Fine rotation of the wafer, 7° each way, comes from a screw that pushes an arm at 61 mm radius. The screw, M5 x 0.5 in hard stainless steel, needs a nut in the aluminium fork that straddles the arm.

Measure from the arm's centre at mid-travel. The fork's cheek runs from 12.5 to 25 mm and has an 8.5 mm hole through it; the nut goes in from outside. Near its tip the screw carries a clip 7 mm across, whose outer face is at 10 mm. The nut has to stop that clip when the screw has been backed out by 7.5 mm. A lock nut also tightens against the nut's outer end.

The arm pushes the screw outward with up to 133 N: 29 N from a spring, and the rest from a 50 N hand on the rotation lever, 127 mm out. It's turned at every alignment. Annual need: 30.

The screw is turned for every wafer, and a fine thread cut straight into the aluminium fork would wear. A turned bronze bush gives it a lasting thread.

Its length is also the end stop. Below the collar it measures 7.5 mm, so its inner end lies 25 − 7.5 = 17.5 mm from the arm's centre, and the clip reaches it after 7.5 mm, or 15 turns. The clip is 7 mm across, so it runs inside the 8.5 mm hole and lands on the bush's end face.

The collar, 10 mm across and 1 mm thick, rests on the cheek. It fixes the depth, and so the stop, and gives the lock nut a bronze face to tighten on.

The arm's push tends to drive the bush out, and the collar can't resist that. The body is therefore 0.04 mm over the hole and pressed in. The bronze is oxidised dark.

The model, in build123d:

```python
"""Tangent bush. The tangent screw's nut; the screw's clip meets its inner end.

z = 0 is the cheek's outer face, 25 mm from the arm's centre; z points outward.
"""

from build123d import *

PRESS = 0.04
ARM_D = 8
TANGENT_TRAVEL = 7.5
TANGENT_CLIP_AT = 6
TANGENT_BUSH_D = 8.5  # the hole in the fork's cheek
Z = Vector(0, 0, 1)
ADD = Mode.ADD
CUT = Mode.SUBTRACT
HERE = Location()


def point(place, *xyz):
    return (place * Pos(*xyz)).position


def heading(place, way):
    return point(place, way) - place.position


def revolved(outline, mode=ADD, at=HERE):
    """A half section of corners (r, z), turned about z."""
    corners = [c for c, before in zip(outline, [outline[-1], *outline]) if c != before]
    with BuildSketch(mode=Mode.PRIVATE) as profile:
        with BuildLine():
            Polyline(*corners, close=True)
        make_face()
    revolve(at * (Plane.XZ * profile.sketch), Axis(at.position, heading(at, Z)), mode=mode)


def turned(start, *steps, edge=0.3, mode=ADD, at=HERE):
    """A stepped round along z: from start, each step (diameter, to). The ends are chamfered by edge, or by a pair of sizes."""
    outline, z = [], start
    for d, to in steps:
        outline += [(d / 2, z), (d / 2, to)]
        z = to
    (first, _), (last, _) = outline[0], outline[-1]
    low, high = edge if isinstance(edge, tuple) else (edge, edge)
    revolved([(0, start), (first - low, start), (first, start + low), *outline[1:-1], (last, z - high), (last - high, z), (0, z)], mode, at)


def bored(start, *steps, at=HERE):
    turned(start, *steps, edge=0, mode=CUT, at=at)


FORK_W = 50
TANGENT_BUSH_L = FORK_W / 2 - ARM_D / 2 - TANGENT_CLIP_AT - TANGENT_TRAVEL

with BuildPart() as part:
    turned(-TANGENT_BUSH_L, (TANGENT_BUSH_D + PRESS, 0), (10, 1))
    bored(-TANGENT_BUSH_L, (5, 1))

result = part.part
```
